Between a rover's rocker and its rear suspension post, a short link must let the post move 38 mm fore and aft while it passes part of the rover's weight from the rocker to the post. Taken from the lower pin, the upper one stands 52 mm higher and 19.2 mm to the rear at rest; both pins are 9.97 mm thick, and each leaves 16.5 mm between the plate that holds it and its keeping ring. Expect 200 N along the link and 31 N m of sideways bending from a knocked wheel, dry dust and no greasing; the yearly need is two.

The pins' places give a length of √(52² + 19.2²) = 55.4 mm. The link leans 20° at rest and swings through upright to 20° the other way, which covers the 38 mm with little change of height.

It must run without grease, so each end takes two flanged plastic bushes, 10 x 12 mm, one from each face. Their flanges are 1 mm thick. A 14 mm link fills 16 of the 16.5 mm and keeps 0.5 mm of play.

The bar is 20 mm wide with round ends, which leaves 4 mm round each 12 mm bore. The sideways bending is worst there: 31 N m on 8 x 14² / 6 = 261 mm³ gives 119 MPa, well within 6061-T6. Outline and both bores are milled in one set-up, so the bores are parallel. Chamfers of 0.3 mm lead the bushes in.

The model, in build123d:

```python
"""Swing link, laid flat: the origin is on the lower pin's axis, in one face, and x runs to the upper pin."""

import math
from build123d import *

DOWN = (Align.CENTER, Align.CENTER, Align.MAX)
CUT = Mode.SUBTRACT
MID_PIN, PIVOT_Y, BOGIE_RANGE = 13, 156, 30  # the suspension links' pins, at the middle leg and at the post, from the middle axle; and the links' swing each way, in degrees
LINK_PIVOT = PIVOT_Y - MID_PIN
_cos = math.cos(math.radians(BOGIE_RANGE))
EYE_R = 10
SWING_LEAN = LINK_PIVOT * (1 - _cos)  # half of the post's 38 mm of travel
SWING_DROP = 52
SWING_T = 14
POST_BUSH = (10, 12, 18)
SWING_L = math.hypot(SWING_LEAN, SWING_DROP)


def facing(point, normal):
    """A place on a face, with z out of the metal."""
    return Plane(origin=point, z_dir=normal).location


def bored(d, depth, lead=0.0):
    """A flat-bottomed or through hole, with a lead-in if it is a seat."""
    Cylinder(d / 2, depth, align=DOWN, mode=CUT)
    if lead:
        Cone(d / 2, d / 2 + lead, lead, align=DOWN, mode=CUT)


def strut(a, b, width):
    """A bar with round ends between two centres."""
    with Locations(((a[0] + b[0]) / 2, (a[1] + b[1]) / 2)):
        SlotCenterToCenter(math.dist(a, b), width, rotation=math.degrees(math.atan2(b[1] - a[1], b[0] - a[0])))


with BuildPart() as swing:
    with BuildSketch():
        strut((0, 0), (SWING_L, 0), 2 * EYE_R)
    extrude(amount=SWING_T)
    with Locations(*[facing((x, 0, z), (0, 0, way)) for x in (0, SWING_L) for z, way in ((0, -1), (SWING_T, 1))]):
        bored(POST_BUSH[1], SWING_T, 0.3)  # H7

result = swing.part
```
